Each arm crank of a hand-cycling trainer is welded up from a hub, a grip bearing housing and the link between them. This note covers the link: two per trainer, 1,600 a year.

Datum: the crank shaft's axis. The grip's axis is parallel, 120 away.
- Hub, 32 diameter: a flat-bottomed seat, 18 across, floor 13 from the datum.
- Bearing housing, 38 diameter: the same size of seat, floor 16.5 from the grip's axis.
- The housing's seat lies 13.5 further outboard than the hub's.

A user may hang 400 N on the grip, as far as 234 outboard of the hub's seat and in any crank position. Sweat and disinfectant reach it; the finished crank is painted.

With the crank upright, the hanging user bends the link with 400 N × 234 mm = 94 N m. A solid 16 mm bar has a section modulus of 402 mm³, so it sees about 235 MPa. With the crank level, bending and twist combine to much the same. S355 carries this with a factor of 1.5, and it welds well.

The seats are offset by 13.5 mm over 90.5 mm, so the bar runs at 8.5°. I saw both ends at that angle, parallel to each other, and they sit flat on the seat floors. The length along the axis is 91.5 mm.

Leaning like this, the 16 mm bar still enters the 18 mm seats with a little room all round. The seat floors set the crank's length, without a bend or any machining on the bar itself. The seats are round and loose, though, and let the bar shift and turn, so a jig must hold hub and housing for welding, with their axes parallel, 120 mm apart, and the seats offset by 13.5 mm.

The model, in CadQuery:

```python
"""Arm rod: the link. Its origin is the middle of its hub end, 13 from the crank shaft's axis; Z runs along the bar to the grip's housing."""

import math
import cadquery as cq

ARM_RADIUS = 120
ROD_D = 16
ROD_SEAT_R = 13
ROD_SLANT = 8.5
EYE_SEAT_R = 16.5


def tan(angle):
    return math.tan(math.radians(angle))


ROD_SPAN = ARM_RADIUS - ROD_SEAT_R - EYE_SEAT_R
ROD_L = ROD_SPAN / math.cos(math.radians(ROD_SLANT))


def make_arm_rod():
    rise = ROD_D * tan(ROD_SLANT)
    slanted = (
        cq.Workplane("XZ")
        .polyline([(-ROD_D, rise), (ROD_D, -rise), (ROD_D, ROD_L - rise), (-ROD_D, ROD_L + rise)])
        .close()
        .extrude(ROD_D, both=True)
    )
    return cq.Workplane("XY").circle(ROD_D / 2).extrude(3 * ROD_L / 2, both=True).intersect(slanted)


result = make_arm_rod()
```
